Below the frame of a small drone hangs a deck that carries the electronics and, on four posts, the battery tray. Design it for 120 aircraft a year.

Datum: the aircraft's centre, x right, y forward. M3 screws hold the deck to standoffs at (±37.8, ±37.8). The M3 posts go through at (±42, ±51), and in a hard landing each pushes up with about 90 N. A circuit board stands 14 mm above the deck's underside on M3 pillars, on a 30.5 mm square about the centre. A connector bracket is screwed on from below at (40.5, ±18).

These units are taped on top: four speed controllers of 28 x 16 mm at (±25, ±39), turned 58° from x; a receiver, 25 x 17, at (0, -43.5); a power module, 25 x 21, at (10.5, 0); a camera plug, 12 x 8, at (0, 49.5). The battery's straps come within 0.5 mm of the underside. The deck should be white and light.

The posts stand 13.8 mm from the standoffs, so a hard landing bends the sheet between them. Over a strip about 25 mm wide, 1.5 mm sheet sees 6 x 90 x 13.8 / (25 x 1.5²) = 132 MPa. 6061-T6 yields at 240, so 1.5 mm will do; a drop test must confirm it.

The part is flat, so it is cut by laser, then powder-coated white. The outline is 94 x 112 mm, which leaves 5 mm from the posts' centres to the edges. Screws and posts pass through 3.4 mm holes.

Nuts or screw heads under the board's pillars would crowd the straps. Its four holes are therefore 4.2 mm, for pillars clinched in flush from below. They are drilled in a jig, and their seats are masked from the coat.

Three windows lighten the middle: 18 x 14, 18 x 24 and 20 x 16 mm. They lie between the taped units and away from the side strips, which carry the landing load.

The part in CadQuery (millimetres):

```python
"""Deck."""

import math
import cadquery as cq

QUADRANTS = [(1, 1), (-1, 1), (-1, -1), (1, -1)]  # front right, front left, rear left, rear right
SIDES = (-1, 1)
CLEAR_M3 = 3.4
WINDOW_R = 2.5
SHEET_T = 1.5
CLINCH_HOLE = 4.2
DECK_W, DECK_L, DECK_R = 94, 112, 4
DECK_WINDOWS = [((0, -26), (18, 14)), ((0, 31), (18, 24)), ((-14, 0), (20, 16))]  # between the loaded side strips
POST_X = 42
POST_Y = 51
ARM_ANGLES = [45, 135, 225, 315]
ROOT_BOLTS = (27, 41, 53.5)
INLET_X = 45
INLET_DEEP = 9
INLET_SCREW = 18
PDB_PITCH = 30.5


def four(x, y):
    return [(sx * x, sy * y) for sx, sy in QUADRANTS]


def polar(r, angle):
    return r * math.cos(math.radians(angle)), r * math.sin(math.radians(angle))


STANDOFFS = [polar(ROOT_BOLTS[-1], a) for a in ARM_ANGLES]
POSTS, PDB_HOLES = four(POST_X, POST_Y), four(PDB_PITCH / 2, PDB_PITCH / 2)
INLET_SCREWS = [(INLET_X - INLET_DEEP / 2, s * INLET_SCREW) for s in SIDES]

deck = cq.Workplane("XY").rect(DECK_W, DECK_L).extrude(SHEET_T).edges("|Z").fillet(DECK_R)
for at, size in DECK_WINDOWS:
    window = cq.Workplane("XY").center(*at).rect(*size).extrude(SHEET_T).edges("|Z").fillet(WINDOW_R)
    deck = deck.cut(window)

deck = (
    deck.faces(">Z")
    .workplane(origin=(0, 0, SHEET_T))
    .pushPoints(POSTS + STANDOFFS + INLET_SCREWS)
    .hole(CLEAR_M3)
    .pushPoints(PDB_HOLES)
    .hole(CLINCH_HOLE)
)

result = deck
```
